- The nut sits in the wedge of a water valve and moves it along a turning stem.
- Datum: the floor of a T-slot in the wedge's iron core. The slot is 10.3 mm high and 40 mm wide, with a 27 mm wide mouth above. The nut slides in from the side.
- Room along the slot: 30 mm, as rubber is moulded over the ends and bonds to the nut.
- Stem: Tr18 x 4 left hand, 17.8 mm over the crests, stainless steel.
- At full lift the nut's top, 24 mm above the datum, stops against a brass bush with an 18 mm bore.
- Thrust of 9 kN up or down, with up to 22 Nm.
- In water at 0 to 80 °C, greased once at assembly.
- 3,000 a year.

Brass runs well on a stainless stem and does not rust in the water. A T-shaped nut would waste much of a bar, so at this volume I have it hot forged, with 3° of draft on the foot, and then turned, bored and threaded.

The foot is 28 x 37 mm and 10 mm thick, faced on both sides, so it slides into the slot with 0.3 mm to spare before priming. Under the slot's overhangs it has about 270 mm² to pull on, which is 33 MPa at 9 kN. The boss is 24 mm across and leaves 1.5 mm a side in the mouth for rubber.

The thread runs through the full 24 mm. Less the countersunk mouths, about 21 mm engages, or five turns, and 9 kN presses the flanks with 18 MPa. The flat rim round the upper mouth meets the bush as the stop.

The model, in FreeCAD:

```python
"""Stem nut."""

import FreeCAD as App
import Part
from FreeCAD import Vector
from math import radians, tan

FORGE_DRAFT = 3
ROOT = 3
FLANGE_D = 165
AXIS = FLANGE_D / 2
SQUARE_TURN = -38
LEAD = 4
FLANK = 15
THREAD_TIP = 1.45
NUT_X, NUT_Y, NUT_Z, NUT_T, NUT_D, NUT_H = 28, 37, 34, 10, 24, 24
NUT_BORE, NUT_ROOT, NUT_MOUTH = 14, 18.5, 19
STEM_AT = AXIS + NUT_Z - 1
NUT_PHASE = (STEM_AT - AXIS - NUT_Z + LEAD / 2 + LEAD * SQUARE_TURN / 360) % LEAD


def slope(angle):
    return tan(radians(angle))


def thread_groove(root, mouth, height):
    """The left-hand trapezoidal groove, between two radii."""
    wide = THREAD_TIP / 2 + abs(mouth - root) * slope(FLANK)
    path = Part.makeLongHelix(LEAD, height, root, 0, True)
    profile = Part.makePolygon([
        Vector(root, 0, -THREAD_TIP / 2),
        Vector(mouth, 0, -wide),
        Vector(mouth, 0, wide),
        Vector(root, 0, THREAD_TIP / 2),
        Vector(root, 0, -THREAD_TIP / 2),
    ])
    return path.makePipeShell([profile], True, True)


def rounded_rectangle(length, width, radius, z):
    """A centred rectangular wire with round corners, at height z."""
    x, y = length / 2 - radius, width / 2 - radius
    arcs = [
        Part.makeCircle(radius, Vector(cx, cy, z), Vector(0, 0, 1), start, start + 90)
        for cx, cy, start in ((x, y, 0), (-x, y, 90), (-x, -y, 180), (x, -y, 270))
    ]
    edges = []
    for arc, following in zip(arcs, arcs[1:] + arcs[:1]):
        edges += [arc, Part.makeLine(arc.Vertexes[-1].Point, following.Vertexes[0].Point)]
    return Part.Wire(edges)


def nut_blank():
    """The T-shaped nut before it is bored; its foot keeps the forging's draft."""
    inset = NUT_T * slope(FORGE_DRAFT)
    foot = Part.makeLoft([
        rounded_rectangle(NUT_X - 2 * inset, NUT_Y - 2 * inset, ROOT - inset, 0),
        rounded_rectangle(NUT_X, NUT_Y, ROOT, NUT_T),
    ], True, True)
    return foot.fuse(Part.makeCylinder(NUT_D / 2, NUT_H)).removeSplitter()


nut = nut_blank()
sink = NUT_MOUTH / 2 / slope(120 / 2)
for tool in (
    Part.makeCylinder(NUT_BORE / 2, NUT_H),
    Part.makeCone(NUT_MOUTH / 2, 0, sink, Vector(0, 0, NUT_H), Vector(0, 0, -1)),
    Part.makeCone(NUT_MOUTH / 2, 0, sink),
):
    # the seams stand a quarter turn away from the joints between the thread's turns
    nut = nut.cut(tool.rotated(Vector(0, 0, 0), Vector(0, 0, 1), 90))
groove = thread_groove(NUT_ROOT / 2, NUT_BORE / 2 - 0.2, NUT_H + 3 * LEAD)
nut = nut.cut(groove.translated(Vector(0, 0, NUT_PHASE - 2 * LEAD)))

result = nut
Part.show(result)
```
